Needed: 240,000 spindles a year, each joining a plastic gear to a propeller on a small quadcopter. From the spindle's lower end, the gear's 1.96 mm bore covers 0 to 2.9 mm, ball bearings of 2.0 mm bore sit at 2.9 to 5.4 mm and 17.4 to 19.9 mm, and the propeller's hub runs from 20.2 mm to the end of its blind bore at 29.3 mm, with an M1 cross screw at 22.7 mm. The gear is pressed on from the lower end and must hold 5.5 mN m and 0.51 N of lift at 7,600 rpm; the bearings slide on by hand, and blades will strike furniture.

Steady loads are small here: 5.5 mN m on a 2 mm bar gives a shear stress of 16 x 5.5 / (3.14 x 8) = 3.5 MPa in the full section, and even several times that at the cross hole is little for steel. Blade strikes that could bend the spindle matter more, so I use stainless steel 420, hardened and tempered tough. The spindle has no head to upset, so at this volume the blank is cut from straightened wire, and its gear seat and chamfers are turned on an automatic lathe.

- **Gear seat:** the lowest 2.8 mm is 1.98 mm across, 0.02 mm over the gear's bore, and knurled to carry the torque. It ends 0.1 mm short of the bearing, so the knurl never enters it.
- **Bearing length:** 2.0 mm across, ground after hardening for a push fit.
- **Cross hole:** M1, drilled and tapped while the steel is soft. It leaves 0.5 mm of metal on either side.
- **Ends:** 29 mm long, so the tip stays 0.3 mm short of the hub's bore end. Both ends have 0.15 mm chamfers.

The part in CadQuery (millimetres):

```python
"""Rotor shaft."""

import cadquery as cq

SHAFT_D, SHAFT_L, SHAFT_Z, SHAFT_CHAMFER = 2.0, 29, 24.1, 0.15
KNURL_D, KNURL_L = 1.98, 2.8  # the gear's seat, 0.02 tight; the knurl's crests rise to 2.02 and bite into the hub
CROSS_Z = 46.8
CROSS_D = 1.0

shaft = (
    cq.Workplane("XY")
    .circle(KNURL_D / 2)
    .extrude(KNURL_L)  # knurled for the gear
    .union(cq.Workplane("XY", origin=(0, 0, KNURL_L)).circle(SHAFT_D / 2).extrude(SHAFT_L - KNURL_L))
    .faces("<Z or >Z")
    .edges()
    .chamfer(SHAFT_CHAMFER)
)
cross_hole = (
    cq.Workplane("XZ", origin=(0, 0, CROSS_Z - SHAFT_Z))
    .circle(CROSS_D / 2)  # M1
    .extrude(SHAFT_D, both=True)
)

result = shaft.cut(cross_hole)
```
